This is the body of a dispensing robot's vertical axis. 300 a year.

Datum: the back face, on the centreline at mid-travel.
- X carriage behind: M4 threads ±40.25 across, 59.75 above and 25.75 below; 4 mm dowels at those heights, on the centreline.
- Two rails, 12 wide and 195 long, at ±28; underside 15 ahead; M3 at 25 pitch.
- Motor behind, 118 above: pilot 38.1, M4 on 47.14 square. Cover posts: M4 at ±39, 96 and 138 above.
- Idler pin 92 below: 8 mm with 5.2 flats, needs 6.5 of upward play. Its tensioner: M4 at ±12, 78 below.
- Home sensor: M3, 113 above, 25.75 and 32.25 right; lead 158 above, in a grommet for a 9.5 hole.
- Bumper post: M4, 105 above, 28 left.
- Slide: travels ±50, fills ±43.5; from 45 ahead its lugs reach out to ±54, in front of the walls.
- Belt clamp: two screws driven from the left before the slide goes on, 31 ahead; with the clamp set 34 above, they sit 29.5 and 38.5 above.
- End caps: M4 at ±24, 5.5 ahead.

The slide weighs 7.4 kg loaded; belt pull peaks at 135 N.

Rails, motor and idler all need one straight, stiff bed, and the slide needs walls round it. A channel does both, and its section is the same all along, so I extrude it in 6063: 97 wide, 43 deep, 280 long, with a 6 mm floor and 4 mm walls. The walls clear the slide by 1 mm at the sides, and its lugs by 2 in front.

Two ribs, 16 wide, raise the rails to 15. Each has a 1 mm shoulder that sets its rail straight. Milling is kept to the bed: seats, shoulders, the motor's pilot bore and slots. The ribs also give depth for the rail threads, the motor's threads and the M4 threads in the ends.

The carriage's screws go down between rib and wall, where a 7 mm head has 0.75 to spare each side. Their dowels fit a hole and a slot. The idler's slot is 19 long and 5.4 wide. Two 6.5 mm holes in the left wall let a key reach the belt clamp.

The model, in CadQuery:

```python
"""Z housing. The origin is the brief's datum; x runs down, y to the right and z ahead.
Only X_AXIS and Z_AXIS are placed in the robot's own frame, where z runs up.
"""

import cadquery as cq


def pair(half, middle=0):
    return middle - half, middle + half


def row(pitch, count, middle=0):
    return [middle + pitch * (k - (count - 1) / 2) for k in range(count)]


def seats(us, vs):
    """Places on a face, at every combination of the coordinates."""
    us, vs = (v if isinstance(v, (list, tuple)) else [v] for v in (us, vs))
    return [(u, v) for u in us for v in vs]


PITCH = {3: 0.5, 4: 0.7}
TAP_DRILL = {3: 2.5, 4: 3.3}
CLEARANCE = {3: 3.4, 4: 4.5}
DOWEL_SLIP = 0.03
DOWEL_SLOT = 1.5
FOOT_H = 15
COLUMN_H = 553
BRIDGE_TOP = FOOT_H + COLUMN_H
BEAM_H = 94
X_AXIS = (0, 382, BRIDGE_TOP - BEAM_H / 2)
HEAD_X = 37
SLIDE_Z = 34
Z_AXIS = (HEAD_X, 341, 504)
SHORT_TRAVEL = 100
WALL, SEAT = 6, 15  # heights of the motor's wall and of the rails' seats
RIB = (20, 36)
RAIL_V = 28
RAIL_W = 12
RAIL_PITCH = 25
RAIL_OVER = 95
MOTOR_U = -118
IDLER_U = 92
MOTOR_PILOT = 38.1
MOTOR_HOLES = 23.57
PILOT_BORE = MOTOR_PILOT + 0.1
IDLER_SLOT, IDLER_SLOT_U = (19, 5.4), -2  # the pin comes in by 6.5, which frees 13 of belt; it takes 10.5 to pass a pulley's flange
YOKE_SCREWS = seats(IDLER_U - 14, pair(12))
BUFFER = (10, 15)
BUFFER_GAP = 2
SENSOR_OVER = 52.5
SENSOR_V = -29
Z_LEAD = (-158, 0)
LEAD_HOLE = 9.5
CARRIAGE_L = 90
BUFFER_OVER = CARRIAGE_L / 2 + BUFFER_GAP
CLAMP_PLATE_SCREWS = seats(pair(4.5, -SLIDE_Z), 31)
HEAD_SCREWS = (40.25, 42.75)
HEAD_RISE = X_AXIS[2] - Z_AXIS[2]
HOUSING_W = 97
HOUSING_D = 43
HOUSING_WALL = 4
HOUSING_ENDS = (-168, 112)
HOUSING_CAP_SCREWS = (pair(24), 5.5)
DRIVER_HOLE = 6.5  # in the left wall of the housing, to the screws of the belt clamp
HOOD_POSTS = seats((-138, -96), pair(39))


def tapped(body, face, places, size, depth, run_out=3):
    """Blind threads; the tap drill goes run_out pitches deeper."""
    return (
        body.copyWorkplane(face)
        .pushPoints(places)
        .hole(size, depth)
        .pushPoints(places)
        .hole(TAP_DRILL[size], depth + run_out * PITCH[size])
    )


MOTOR_SCREWS = seats(pair(MOTOR_HOLES, MOTOR_U), pair(MOTOR_HOLES))
RAIL_SCREWS = seats(row(RAIL_PITCH, (SHORT_TRAVEL + RAIL_OVER) // RAIL_PITCH + 1), pair(RAIL_V))

# Z homes at the top, where its sensor and the post of its buffer are
POST_SCREW = (-(SHORT_TRAVEL / 2 + BUFFER_OVER + BUFFER[1] - 7), -RAIL_V)
SENSOR_SCREWS = seats(-(SHORT_TRAVEL / 2 + SENSOR_OVER + 10.5), pair(3.25, -SENSOR_V))

HOUSING_SCREWS = seats(pair(HEAD_SCREWS[1], -HEAD_RISE), pair(HEAD_SCREWS[0]))
HOUSING_DOWELS = seats(pair(HEAD_SCREWS[1], -HEAD_RISE), 0)

# A channel with two ribs, each with a rail's seat and its shoulder
length = HOUSING_ENDS[1] - HOUSING_ENDS[0]
channel = (
    cq.Workplane("XY", origin=(HOUSING_ENDS[0], 0, 0))
    .box(length, HOUSING_W, HOUSING_D, centered=(False, True, False))
    .edges("|X")
    .fillet(1)
)
cavity = (
    cq.Workplane("XY", origin=(HOUSING_ENDS[0], 0, WALL))
    .box(length, HOUSING_W - 2 * HOUSING_WALL, HOUSING_D + 1 - WALL, centered=(False, True, False))
    .edges("|X")
    .fillet(0.5)
)
shoulder = RAIL_V - RAIL_W / 2
rib = (
    cq.Workplane("YZ", origin=(HOUSING_ENDS[0], 0, 0))
    .polyline(
        [
            (RIB[0], WALL),
            (RIB[1], WALL),
            (RIB[1], SEAT),
            (shoulder, SEAT),
            (shoulder, SEAT + 1),
            (RIB[0], SEAT + 1),
        ]
    )
    .close()
    .extrude(length)
)
housing = channel.cut(cavity).union(rib).union(rib.mirror("XZ"))

# Through the bed, from the top of the ribs
hole, slot = HOUSING_DOWELS
housing = (
    housing.copyWorkplane(cq.Workplane("XY", origin=(0, 0, SEAT + 1)))
    .pushPoints([(MOTOR_U, 0)])
    .hole(PILOT_BORE)
    .pushPoints([(IDLER_U + IDLER_SLOT_U, 0)])
    .slot2D(*IDLER_SLOT)
    .cutBlind(-(SEAT + 1))
    .pushPoints(YOKE_SCREWS + MOTOR_SCREWS + HOOD_POSTS)
    .hole(4)
    .pushPoints([Z_LEAD])
    .hole(LEAD_HOLE)
    .pushPoints([hole])
    .hole(4 + DOWEL_SLIP)
    .pushPoints([slot])
    .slot2D(4 + DOWEL_SLOT, 4 + DOWEL_SLIP)
    .cutBlind(-(SEAT + 1))
    .pushPoints(HOUSING_SCREWS)
    .hole(CLEARANCE[4])
)

# Threads in the rails' seats
rail_seat = cq.Workplane("XY", origin=(0, 0, SEAT))
housing = tapped(housing, rail_seat, RAIL_SCREWS + SENSOR_SCREWS, 3, 8.5)
housing = tapped(housing, rail_seat, [POST_SCREW], 4, 9.5)

# Left wall
housing = (
    housing.copyWorkplane(cq.Workplane("XZ", origin=(0, -HOUSING_W / 2, 0)))
    .pushPoints(CLAMP_PLATE_SCREWS)
    .hole(DRIVER_HOLE, HOUSING_WALL)
)

# Threads for the caps at both ends
cap_ys, cap_z = HOUSING_CAP_SCREWS
housing = tapped(housing, cq.Workplane("ZY", origin=(HOUSING_ENDS[0], 0, 0)), seats(cap_z, cap_ys), 4, 8)
housing = tapped(housing, cq.Workplane("YZ", origin=(HOUSING_ENDS[1], 0, 0)), seats(cap_ys, cap_z), 4, 8)

result = housing
```
